- Closes an opening in the wall of a portable computer, opens by finger and then lies folded down by 90 degrees.
- Datum: x from the opening's middle, height from the ground, depth out from the wall face.
- Openings to cover: within x ±36, height 6.1 to 27.3. At the drive bay a recess runs on from the opening to x -44, at height 13.5 to 20.3; a screwed steel ear fills it to 1 mm below the wall face.
- Hinge: a pin 1.5 x 20 mm at height 3.7, depth 0.9, in two wall lugs of 2 mm radius at x 5.2 to 10.2 on both sides.
- Catch: a loop on the wall at x -9 to -0.8, from height 29 up. Its window, open below, spans x -7.8 to -2.0 and depth 0 to 2.3.
- The wall's lower edge has a 45-degree bevel from height 5.5 down to 3.
- Room: x ±37.3 between rubber corners.
- Lid: above the two doors on the rear wall its edge hangs out 6 mm at height 34 when shut, and 8 mm at height 36 when upright. Above the two on the side walls its rubber corners hang out 3 mm from height 33 up when shut, and leave the door free when upright.
- Dust, drips, gloved fingers; four per machine, 240,000 a year.

One moulding in PC-ABS does the work of door, spring and catch. The plate is 74 mm wide and 1.6 mm thick, and laps the widest opening by 1 mm or more at each side. At the drive bay it ends 7 mm short of the far end of the ear's recess, and the edge alone would leave a gap 1.1 mm deep and 6.8 mm high open under it. So that door alone gets a strip of closed-cell foam 2 x 6.5 mm and 1.5 mm thick, stuck behind the edge at x -37 to -35 and height 13.7 to 20.2. The shut door squeezes it to 1.1 mm against the ear, and 0.3 mm of the gap's height stays open.

A slit frees a tongue 3 mm high along the upper edge, rooted at x = 19. A rib brings it to 3 mm thick. Its barb rises 1 mm into the loop, and a ramp bends the tongue down as the door shuts. Pressing the tab beside the barb frees it. Taken as a cantilever with a rigid root, it needs about 6 N at the end of the tab next to the barb.

With gloves the tab alone would fail. At the two rear doors the lid's edge leaves only 3 to 5 mm above it, too little for a gloved finger to press it down. At the two side doors the lid's rubber corners leave only 2 to 4 mm there while it is shut. So the tab has two 2 mm holes 4 mm apart, joined by a groove 1.5 mm deep at its back, for a loop of 1 mm polyester cord that is pulled down instead. The loop hangs 20 mm down the door's face, where a gloved finger and thumb grip it below the lid, and the knot at its end keeps them from slipping. The loop pulls at the tab's middle, nearer the root, and so takes about 9 N. The cord is no thicker because the tab lies only 1.1 mm above the ground when the door is folded down. The knot is some 3 to 4 mm thick, and under the folded plate less than 3 mm is free. So the loop must be laid outward, past the tab, as the door goes down, or the knot props the door up.

The 10 mm knuckle sits between the lugs and grips the pin. Its heel meets the wall's bevel at 90 degrees, so the door stops there. The price of the one-piece spring is the 1.7 mm slit under the tongue. At 29 mm long it would leave some 50 mm² open to dust and drips, and miss the need. So every door gets a polyester film behind the slit, at x -12 to 21 and height 20.5 to 27, stuck to the plate below the slit and loose behind the tongue. The plate lies 0.1 mm off the wall, so the film is 0.05 mm thick, with 0.03 mm of glue. It covers the whole slit. Of the 1.2 mm cut at the tongue's free end, the top 0.3 mm before the opening ends stays bare, or 0.4 mm². The film's upper edge is loose, so a little fine dust can still creep in behind the tongue.

Film and cord go on all 240,000 doors a year, the foam strip on the 60,000 for the drive bay.

The model, in CadQuery, shows the moulding alone, without the film, the cord and the foam strip that are fitted to it:

```python
"""Bay door: x along the wall from the opening's middle, y up from the ground, z out from the wall face."""

import cadquery as cq

UNDER = 3
RIM = 31
BEVEL = 2.5
ACROSS = cq.Plane((0, 0, 0), (0, 0, 1), (-1, 0, 0))  # a section in a wall's frame: x out of the wall, y up
BAY_DOOR = 74
DOOR_T = 1.6
DOOR_TOP = 27.8
PIN_Z = 3.7
PIN_OUT = 0.9
KNUCKLE = 10
KNUCKLE_R = 1.8
LUG = 5
LUG_R = 2
DOOR_PIN = (1.5, 20)
TONGUE = 19
TONGUE_HIGH = 3
TONGUE_SLIT = 1.7
DOOR_TAB, TAB_OUT, LOOP_Z, LOOP_WALL, LOOP_CATCH = 9, 3.5, 29, 1.2, 1
PLAY = 0.2
CORD_HOLE, CORD_APART, CORD_GROOVE, CORD_Y = 2, 4, 1.5, 29  # for a loop of 1 mm cord, above the tongue's own section

LUG_END = KNUCKLE / 2 + PLAY + LUG


def door_barb():
    """In section: its ramp starts below the loop's lip."""
    out, top = TAB_OUT - LOOP_WALL - PLAY, LOOP_Z + LOOP_CATCH
    return [(0.1, DOOR_TOP - 2), (out, DOOR_TOP - 2), (out, top), (out - 0.4, top), (0.1, LOOP_Z - 0.3)]


out, low = 0.1 + DOOR_T, DOOR_TOP - TONGUE_HIGH

door = (
    cq.Workplane("XY", origin=(0, PIN_Z + 1, 0.1))
    .box(BAY_DOOR, DOOR_TOP - PIN_Z - 1, DOOR_T, centered=(True, False, False))
    .edges("|Z")
    .fillet(1.5)
)
lug_gaps = (
    cq.Workplane("XY")
    .pushPoints([(-(LUG_END - LUG / 2), PIN_Z), (LUG_END - LUG / 2, PIN_Z)])
    .rect(LUG + 2 * PLAY, 2 * (LUG_R + PLAY))
    .extrude(out + 1)
)
door = door.cut(lug_gaps)

# a ribbed tongue along the upper edge carries the barb, and beside it the tab that a finger presses down
# (a film stuck behind the plate covers the slit)
slit = (
    cq.Workplane("XY")
    .polyline([
        (-DOOR_TAB - 1.2, low - TONGUE_SLIT),
        (TONGUE, low - TONGUE_SLIT),
        (TONGUE, low),
        (-DOOR_TAB, low),
        (-DOOR_TAB, DOOR_TOP),
        (-DOOR_TAB - 1.2, DOOR_TOP),
    ])
    .close()
    .extrude(out)
)
rib = cq.Workplane("XY", origin=(-DOOR_TAB, low, out)).box(
    DOOR_TAB + TONGUE + 4, TONGUE_HIGH, 1.4, centered=False
)
tab = (
    cq.Workplane("XY", origin=(0, DOOR_TOP - 2, 0.1))
    .box(DOOR_TAB, RIM - DOOR_TOP + 2, TAB_OUT - 0.1, centered=False)
    .edges("|Z")
    .fillet(0.5)
)
barb_start, barb_end = 0.8 + LOOP_WALL + 0.3, DOOR_TAB - LOOP_WALL - 0.3
barb = (
    cq.Workplane(ACROSS)
    .workplane(offset=barb_start)
    .polyline(door_barb())
    .close()
    .extrude(barb_end - barb_start)
)
# a gloved hand pulls a loop of cord instead: it runs through two holes in the tab and a groove at its back
cord_holes = (
    cq.Workplane("XY")
    .pushPoints([((DOOR_TAB - CORD_APART) / 2, CORD_Y), ((DOOR_TAB + CORD_APART) / 2, CORD_Y)])
    .circle(CORD_HOLE / 2)
    .extrude(TAB_OUT + 1)
)
cord_groove = cq.Workplane("XY", origin=(DOOR_TAB / 2, CORD_Y, 0)).box(
    CORD_APART, CORD_GROOVE, 0.1 + CORD_GROOVE, centered=(True, True, False)
)
tab = tab.cut(cord_holes).cut(cord_groove)
door = door.cut(slit).union(rib).union(tab).union(barb)

# the knuckle's heel meets the chassis's bevel when the door is open
reach = UNDER + BEVEL + PIN_OUT - PIN_Z
heel = (
    cq.Workplane(ACROSS)
    .polyline([
        (PIN_OUT, PIN_Z),
        (PIN_OUT - reach / 2, PIN_Z - reach / 2),
        (PIN_OUT, PIN_Z - reach),
        (PIN_OUT + reach / 2, PIN_Z - reach / 2),
    ])
    .close()
    .extrude(KNUCKLE / 2, both=True)
)
neck = (
    cq.Workplane(ACROSS)
    .polyline([(0.1, PIN_Z), (PIN_OUT + KNUCKLE_R, PIN_Z), (out, PIN_Z + 9), (0.1, PIN_Z + 9)])
    .close()
    .extrude(KNUCKLE / 2, both=True)
)
knuckle = (
    cq.Workplane(ACROSS)
    .moveTo(PIN_OUT, PIN_Z)
    .circle(KNUCKLE_R)
    .extrude(KNUCKLE / 2, both=True)
    .union(neck)
    .union(heel)
)
pin_hole = (
    cq.Workplane(ACROSS)
    .moveTo(PIN_OUT, PIN_Z)
    .circle(DOOR_PIN[0] / 2)
    .extrude(KNUCKLE / 2, both=True)
)

result = door.union(knuckle).cut(pin_hole)
```
